A robot vacuum's blower lets out a fast, narrow jet. This duct has to calm it and lead it to a field of vents in the rear wall. Heights are from the floor, places from the robot's centre.
- Blower outlet: face 136 to the left, opening 44 to 58.4 behind and 34.6 to 53.4 high, with a 2 mm foam gasket.
- Vents: 14 to 50 behind, 18 to 68 high, in a wall of about 171 inside radius. A 4 mm foam sheet lies between duct and wall.
- A wheel housing fills the space out to 148.5 left and back to 39 behind.
- Chassis floor at 13, deck at 71. Between 158 and 165 from the centre a trough in the deck comes down to 68.7.
- Fix with an ST2.9 screw to a 20.5 high boss at 148 left, 67 behind, and a 2.2 mm peg at 141 left, 66.5 behind. A chassis rib at 152 to 160 left, 25 behind, carries the underside at 18.3.
- Airflow 10 l/s, warm.
- 100,000 a year.

The jet leaves a 14.4 x 18.8 mm opening at 0.010 / 0.00027 = 37 m/s. Behind the vents the duct opens to about 2,200 mm², where the mean speed is 4.5 m/s. That is the point of the part: slow air passes the foam with little loss and noise. The sudden widening itself costs 1.2 / 2 x (37 - 4.5)² = 630 Pa.

As drawn, the duct doesn't calm the jet yet. A jet keeps its full speed in the middle for about five widths, here 70 mm, and the foam is only some 22 mm from the outlet. So it is struck at nearly 37 m/s, and 8.4 of the jet's 14.4 mm lie behind the last vent, against plain wall. A thin plastic film must be glued over the foam's inner face from 43 behind to its rear edge. The slanted film turns the jet forward along the mouth, and leaves about 1,400 mm² of foam open, at a mean of 0.010 / 0.0014 = 7 m/s. How evenly the air then spreads, and how loud it is, has to be measured with the blower.

The shape is a scoop, 50 mm wide and high, with a step round the wheel housing's corner that stays 0.8 to 1 mm clear. Its mouth is a flat cut on a slant that follows the rear wall. The wall is curved, so it presses the foam onto the mouth at the two upright edges.

ABS with 1.6 mm walls is enough for a part that carries only air. The back stands 1.4 mm from the blower and squeezes the 2 mm gasket by 0.6. One lug takes both screw and peg, and the peg stops the duct from turning.

The mould parts at the slanted mouth, with 1° of draft toward the back. One slide forms the lug's seat and holes.

The part in build123d (millimetres):

```python
"""Exhaust duct. It spreads the fan's air from 270 to 2250 square millimetres of open foam behind the vents: at 10 l/s the widening alone loses about 0.6 kPa."""

import math
from build123d import *

def polar(r, angle, about=(0, 0)):
    return (about[0] + r * math.sin(math.radians(angle)), about[1] - r * math.cos(math.radians(angle)))


def lean(height, angle):
    return height * math.tan(math.radians(angle))


DRAFT = 1.0
LEAD = 0.3  # lead-in at the mouth of a bore
PLAY = 0.2
CLEAR = 3.1
HEIGHT = 96
BOSS_Z = 20.5
HOUSING_X = (102, 148.5)
HOUSING_Y = (-75.6, 39)
FAN = (100, 82)
FAN_Z = 33
FAN_OUT, OUTLET_Y, OUTLET_Z = FAN[0] + 36, (FAN[1] - 38, FAN[1] - 23.6), (FAN_Z + 1.6, FAN_Z + 20.4)
EXHAUST_X, EXHAUST_Y, EXHAUST_Z = (FAN_OUT + 1.4, 168), (12.4, 62.5), (18.2, 68.4)
EXHAUST_SCREW = (148, 67)
EXHAUST_PEG = (141, 66.5)
MOUTH_R, MOUTH_ANGLE, MOUTH_LEAN = 166, 103, 1.4  # the duct's mouth follows the rear wall
ACROSS = Plane.YZ  # sketches in (y, z), depth along x


def rect(x0, x1, y0, y1, r=0):
    with BuildSketch() as s:
        with Locations(((x0 + x1) / 2, (y0 + y1) / 2)):
            RectangleRounded(abs(x1 - x0), abs(y1 - y0), r) if r else Rectangle(abs(x1 - x0), abs(y1 - y0))
    return s.sketch


def outline(points):
    """A polygon; a third number rounds that corner."""
    corners = [tuple(p[:2]) for p in points]
    turning = sum(a[0] * b[1] - a[1] * b[0] for a, b in zip(corners, corners[1:] + corners[:1]))
    with BuildSketch() as s:
        Polygon(*corners[:: 1 if turning > 0 else -1], align=None)
        for p in points:
            if len(p) > 2:
                fillet(s.vertices().sort_by_distance((p[0], p[1], 0))[0], p[2])
    return s.sketch


def pad(sketch, start, end, draft=DRAFT, on=Plane.XY, mode=Mode.ADD):
    """Extrudes from start to end, narrowing by the draft."""
    extrude(on.offset(start) * sketch, amount=abs(end - start), dir=on.z_dir * math.copysign(1, end - start), taper=draft, mode=mode)


def cut(sketch, start, end, on=Plane.XY):
    pad(sketch, start, end, 0, on, Mode.SUBTRACT)


def turned(points):
    """A profile (radius, z) revolved about z."""
    with BuildPart() as p:
        revolve(Plane.XZ * outline(points), Axis.Z)
    return p.part


def cored(spots, wall, on=Plane.XY):
    """Holes with this wall (radius, depth)."""
    tool = turned([(0, wall[0][1]), *wall, (0, wall[-1][1])])
    with Locations([on.location * Pos(*spot) for spot in spots]):
        add(tool, mode=Mode.SUBTRACT)


def bores(spots, d, mouth, bottom, lead=LEAD, on=Plane.XY):
    """Holes with a lead-in or countersink at the mouth."""
    edge = [(d / 2 + lead, mouth), (d / 2, mouth + math.copysign(lead, bottom - mouth))] if lead else [(d / 2, mouth)]
    cored(spots, [*edge, (d / 2, bottom)], on)


EXHAUST_MOUTH = Plane((*polar(MOUTH_R, MOUTH_ANGLE), sum(EXHAUST_Z) / 2), x_dir=(*polar(1, MOUTH_ANGLE + 90), 0), z_dir=(*polar(1, MOUTH_ANGLE), lean(1, MOUTH_LEAN)))


def exhaust_body(inset):
    """A scoop that is stepped round the wheel housing's corner."""
    (y0, y1), (z0, z1) = EXHAUST_Y, EXHAUST_Z
    with BuildPart() as p:
        pad(rect(y0 + inset, y1 - inset, z0 + inset, z1 - inset, 3 - inset), EXHAUST_X[1], EXHAUST_X[0] + inset, DRAFT, ACROSS)
        pad(rect(0, HOUSING_Y[1] + 1 + inset, 0, HEIGHT), HOUSING_X[1] + 0.8 + inset, FAN[0], -DRAFT, ACROSS, Mode.SUBTRACT)
    return p.part


outside, inside = exhaust_body(0), exhaust_body(1.6)
with BuildPart() as lug:
    pad(rect(EXHAUST_Y[1] - 1.2, EXHAUST_SCREW[1] + 3.6, BOSS_Z - 1, BOSS_Z + 2), EXHAUST_SCREW[0] + 10, EXHAUST_X[0], 0.6, ACROSS)
    split(bisect_by=Plane.XY.offset(BOSS_Z))
with BuildPart() as p:
    add(outside)
    add(lug.part)
    add(inside, mode=Mode.SUBTRACT)
    split(bisect_by=EXHAUST_MOUTH, keep=Keep.BOTTOM)
    cut(rect(*OUTLET_Y, *OUTLET_Z), EXHAUST_X[0], EXHAUST_X[0] + 1.6, ACROSS)
    bores([EXHAUST_SCREW], CLEAR, BOSS_Z, BOSS_Z + 2, 0)
    bores([EXHAUST_PEG], 2.2 + PLAY, BOSS_Z, BOSS_Z + 2, 0)

result = p.part
```
